The drawer of a microplate reader comes out through a flap, built as an outer shell bonded to a liner. This is the shell. Datum: x from the middle, y up from the bench, z forward from the case seam; mm.

- Its face continues the case's bow: radius 640 across, 1300 upward, crest at y 184, z 40.
- Room: rims at x ±87.5 and y 37, with corners of about 20; the next door starts at y 103.
- Liner: flat front at z 20.5, up to y 98.7. Its lugs and ribs at x ±28 to 31, y 50 to 94, must bear on the shell's inside. Tabs at x ±82.3 to 83.8 locate the shell.
- Hinge axis y 53, z 25. A fixed hinge bar fills x ±27.5, y 50 to 57, up to z 28, and must be hidden.
- It opens 97°, until its face meets a ledge 7 ahead of the axis.
- Load: 30 N on the open end, so 30 x 46 / 7 = 197 N at the ledge.
- 1,000 a year; wiped with ethanol.

The liner already holds the hinge, so this piece can be a plain shell, open at the back, that leaves its mould in one straight pull. It is moulded in PC-ABS with 2.5 mm walls. The outline is 173 mm wide, which leaves 1 mm to each rim, and the lower corners have an 18 mm radius to follow the rim's.

The hinge bar and the liner's lugs stand where the bottom wall would run. That wall is therefore left out over about 65 mm in the middle. Only the front skin continues there, as a lip down to y 47, 1.5 mm lower than the rest of the edge, and it hides the hinge.

Opened, the door rests on the ledge with its face, about 8 mm above the hinge line as seen when shut. The liner's lugs and ribs back the skin on both sides of the ledge, and once bonded the two pieces form one box. The inside walls fit over the liner's tabs with 0.2 mm to spare. The face has dimples 0.5 mm deep.

The part in build123d (millimetres):

```python
"""Plate door."""

import math
from functools import cache
from build123d import *

X = Vector(1, 0, 0)
CUT = Mode.SUBTRACT
WIDTH = 320
BOTTOM = 18
TOP = 350
MID = (BOTTOM + TOP) / 2
BULGE, BOW_ACROSS, BOW_UP = 40, 640, 1300
WALL = 2.5
DRAFT = 1
DOOR_EDGE = 1.2
ROOT = 0.6
DOOR_W, DOOR_R = 173, 18
FLAP_YS = (48.5, 99)
FLAP_Z = 20.5
LIP_W = 56
LIP_Y = 47
LUG_XS = (28, 31)
DIMPLE, DIMPLE_PITCH, DIMPLE_TOP, DIMPLE_COLUMNS = (3.3, 3.1, 0.5), (3.5, 3.3), 239, range(-23, 24)
DIMPLE_ROWS = [(10, 13), (4,), (), (), (8,), (2, 10), (), (1,), (6, 13), (8,), (), (2, 4, 10), (11, 13), (), (6,), (1,),
               (4, 8, 13), (2, 11), (6,), (1, 8), (), (4, 7, 10, 13), (2, 8, 12), (0, 5, 10), (2, 7, 11, 13), (0, 4, 9),
               (1, 3, 6, 8, 11), (0, 5, 9, 12), (2, 4, 7, 10, 13), (1, 3, 6, 9, 11), (0, 2, 4, 8, 10, 12)]


def span(size, middle=0):
    return middle - size / 2, middle + size / 2


def rounded(points, r=0):
    """A polygon; r is one corner radius, or one for each corner."""
    with BuildSketch() as sketch:
        Polygon(*points, align=None)
        for point, radius in zip(points, r if isinstance(r, tuple) else [r] * len(points)):
            if radius:
                fillet(sketch.vertices().sort_by_distance((*point, 0))[0], radius)
    face = sketch.sketch.face()
    return face if face.normal_at().Z > 0 else -face


def oblong(xs, ys, r=0, inset=0):
    (x0, x1), (y0, y1) = (xs[0] + inset, xs[1] - inset), (ys[0] + inset, ys[1] - inset)
    radii = tuple(max(v - inset, 1) if v else 0 for v in (r if isinstance(r, tuple) else [r] * 4))
    return rounded([(x0, y0), (x1, y0), (x1, y1), (x0, y1)], radii)


def prism(face, z0, z1, draft=0, mode=Mode.ADD, on=Plane.XY):
    """Extrudes the face from z0 to z1; with draft it narrows on the way."""
    face = face.moved(on.offset(z0).location)
    extrude(face if z1 > z0 else -face, abs(z1 - z0), taper=draft, mode=mode)


@cache
def bow(inset=0):
    """All that lies behind the front's doubly curved face, or inset behind it."""
    axis = Axis((0, MID, BULGE - BOW_UP), X)
    with BuildPart() as part:
        with BuildSketch(Plane.XZ.offset(-MID)):
            with Locations((0, BULGE - BOW_ACROSS)):
                Circle(BOW_ACROSS - inset)
            Rectangle(WIDTH + 100, 150, mode=Mode.INTERSECT)
        revolve(axis=axis, revolution_arc=22)
    return part.part.rotate(axis, -11)


def on_face(x, y):
    """The place on the front's face at x, y, square to it."""
    across = math.asin(x / BOW_ACROSS)
    radius = BOW_UP - BOW_ACROSS * (1 - math.cos(across))
    up = math.asin((y - MID) / radius)
    return Pos(x, y, BULGE - BOW_UP + radius * math.cos(up)) * Rot(-math.degrees(up), math.degrees(across), 0)


def domed(face, z, inset=0, edge=0, draft=DRAFT):
    """A drafted body from z up to the front's face."""
    with BuildPart() as part:
        prism(face, z, BULGE + 2, draft)
        add(bow(inset), mode=Mode.INTERSECT)
        if edge:
            fillet(part.faces().filter_by(GeomType.TORUS).edges(), edge)
    return part.part


def dimples(ys, corner=0):
    """Sinks the dimples that lie between the heights ys, clear of round lower corners."""
    (w, h, deep), places = DIMPLE, []
    for row in range(60):
        for column in DIMPLE_COLUMNS:
            x, y = column * DIMPLE_PITCH[0], DIMPLE_TOP - row * DIMPLE_PITCH[1]
            there = column % 14 in DIMPLE_ROWS[row] if row < len(DIMPLE_ROWS) else (column + row) % 2 == 0
            past = math.hypot(max(abs(x) - DOOR_W / 2 + corner, 0), max(ys[0] + corner - y, 0))
            if there and ys[0] + h < y < ys[1] - h and (not corner or past < corner - 4):
                places.append(on_face(x, y))
    with BuildPart() as dimple:
        with Locations(Pos(0, 0, (0.01 - deep) / 2) * Rot(-90, 0, 0)):
            Wedge(w, deep + 0.01, h, 0.4, h / 2, w - 0.4, h / 2)
    add([place * dimple.part for place in places], mode=CUT)


def plate_door(inset=0):
    return oblong(span(DOOR_W), FLAP_YS, (DOOR_R, DOOR_R, 2.5, 2.5), inset)


def hinge_gap(inset):
    return domed(oblong(span(2 * LUG_XS[1] + 3.5), span(14, LIP_Y)), FLAP_Z, inset, draft=4)


half, lip, (low, high) = DOOR_W / 2, LIP_W / 2, FLAP_YS
right = [(lip, LIP_Y), (lip + 2.5, low), (half, low), (half, high)]
radii = (2.5, 2.5, DOOR_R, 2.5)
with BuildPart() as part:
    add(domed(rounded(right + [(-x, y) for x, y in right[::-1]], radii + radii[::-1]), FLAP_Z, edge=DOOR_EDGE))
    add([domed(plate_door(WALL), FLAP_Z, WALL, ROOT), hinge_gap(WALL)], mode=CUT)
    dimples(FLAP_YS, DOOR_R)

result = part.part
```
